When a robot's light mast is folded, something has to hold it up at the front. This support does so, and also carries the plate with the driving camera.

- It stands on a level beam 90 mm wide, whose top is 22.5 mm above the mast's shoulder axis. Its middle is 290.5 mm ahead of that axis.
- The mast is 90 mm wide and 45 mm thick, and rests at 28° above level, rising to the front. A 5 mm rubber pad, 86 × 46 mm, lies between them.
- Two angles hold the support's rear face, with M6 screws 22.5 mm either side of the middle and 22.5 mm above the beam.
- The camera plate lies on its front face, with M6 screws 22.5 mm either side, 22.3 and 98.3 mm above the beam.
- Load: the mast's weight plus its drive pushing down, together 200 N.
- 12 a year.

Six M6 fixings, two behind and four in front, all lie 22.5 mm either side of the middle. That is where 45 × 90 slotted profile has its slots, so slot nuts take every screw and nothing is drilled.

The length follows from the mast. Its centre line passes 290.5 × tan 28° = 154.5 mm above the shoulder axis here. Half the mast and the pad take 27.5 / cos 28° = 31.1 mm, and the beam's top lies at 22.5 mm. That leaves 100.8 mm at the middle.

One saw cut at 28° makes the top, 112.8 mm high in front and 88.9 mm behind. The pad then lies flat against the mast. The sloping face is 45 / cos 28° = 51 mm long and holds the whole pad.

On about 1,500 mm² of metal, 200 N is next to nothing. Width and slots settle the section, not strength.

The part in FreeCAD (millimetres):

```python
"""Post."""

import math
import FreeCAD as App
import Part
from FreeCAD import Vector

SIDES = (-1, 1)  # left, right
SHEET = 3
RIM_Z = 270
GASKET_T, GASKET_SQUEEZE = 2, 0.3
UNDER_DECK = RIM_Z + GASKET_T - GASKET_SQUEEZE
DECK_Z = UNDER_DECK + SHEET
RAIL = 30
RAIL_Y = (-223, 232)
BEAM_W, BEAM_H, BEAM_CORE = 90, 45, 10.2
BEAM_SLOT = [(5, 0), (5, 4.5), (10.5, 4.5), (10.5, 10), (7, 13.5)]  # slot 10
RAIL_TOP = DECK_Z + RAIL
BEAM_Z = RAIL_TOP + BEAM_H / 2
SHOULDER = Vector(75, BEAM_Z, 0)  # y, z
MAST_ANGLE = 28
POST_Y = RAIL_Y[0] - RAIL / 2 + BEAM_H / 2
REST_PAD = (86, 46, 5)
POST_L = (SHOULDER.x - POST_Y) * math.tan(math.radians(MAST_ANGLE)) - (BEAM_H / 2 + REST_PAD[2]) / math.cos(math.radians(MAST_ANGLE)) - BEAM_H / 2


def rounded(corners, radius):
    """A polygon with round corners."""
    points = [Vector(x, y, 0) for x, y in corners]
    arcs = []
    for i, p in enumerate(points):
        to_last = (points[i - 1] - p).normalize()
        to_next = (points[(i + 1) % len(points)] - p).normalize()
        half = to_last.getAngle(to_next) / 2
        setback = radius / math.tan(half)
        middle = (to_last + to_next).normalize() * (radius / math.sin(half) - radius)
        arcs.append((p + to_last * setback, p + middle, p + to_next * setback))
    edges = []
    for i, arc in enumerate(arcs):
        edges.append(Part.Arc(*arc).toShape())
        edges.append(Part.LineSegment(arc[2], arcs[(i + 1) % len(arcs)][0]).toShape())
    return Part.Face(Part.Wire(edges))


def rounded_rectangle(x, y, a, b, radius):
    """A rectangle with round corners, centred on x, y."""
    return rounded([(x - a / 2, y - b / 2), (x + a / 2, y - b / 2), (x + a / 2, y + b / 2), (x - a / 2, y + b / 2)], radius)


def slotted(w, h, slot, voids, core, length):
    """A slotted profile that is one or two cells wide."""
    up = Vector(0, 0, length)
    cells = [(k + 0.5) * h - w / 2 for k in range(w // h)]
    groove = rounded([(a, -d) for a, d in [(slot[0][0], -1), *slot[1:]]] + [(-a, -d) for a, d in [*slot[:0:-1], (slot[0][0], -1)]], 0.5).extrude(up)
    places = [(x, s * h / 2, 90 - 90 * s) for x in cells for s in SIDES] + [(s * w / 2, 0, -90 * s) for s in SIDES]
    tools = [groove.rotated(Vector(0, 0, 0), Vector(0, 0, 1), angle).translated(Vector(x, y, 0)) for x, y, angle in places]
    tools += [rounded_rectangle(x, y, a, b, 1.5).extrude(up) for x, y, a, b in voids]
    tools += [Part.makeCylinder(core / 2, length, Vector(x, 0, 0)) for x in cells]
    return rounded_rectangle(0, 0, w, h, h / 15).extrude(up).cut(tools)


def beam(length):
    voids = [(0, 0, 24, 19), *[(0, s * 16.5, 20, 8) for s in SIDES], *[(s * 39, t * 16.5, 8, 8) for s in SIDES for t in SIDES]]
    return slotted(BEAM_W, BEAM_H, BEAM_SLOT, voids, BEAM_CORE, length)


above = Part.makeBox(200, 200, 200, Vector(-100, -100, 0))
above.rotate(Vector(0, 0, 0), Vector(1, 0, 0), -MAST_ANGLE)
above.translate(Vector(0, 0, POST_L))
post = beam(POST_L + BEAM_H).cut(above)

result = post
Part.show(result)
```
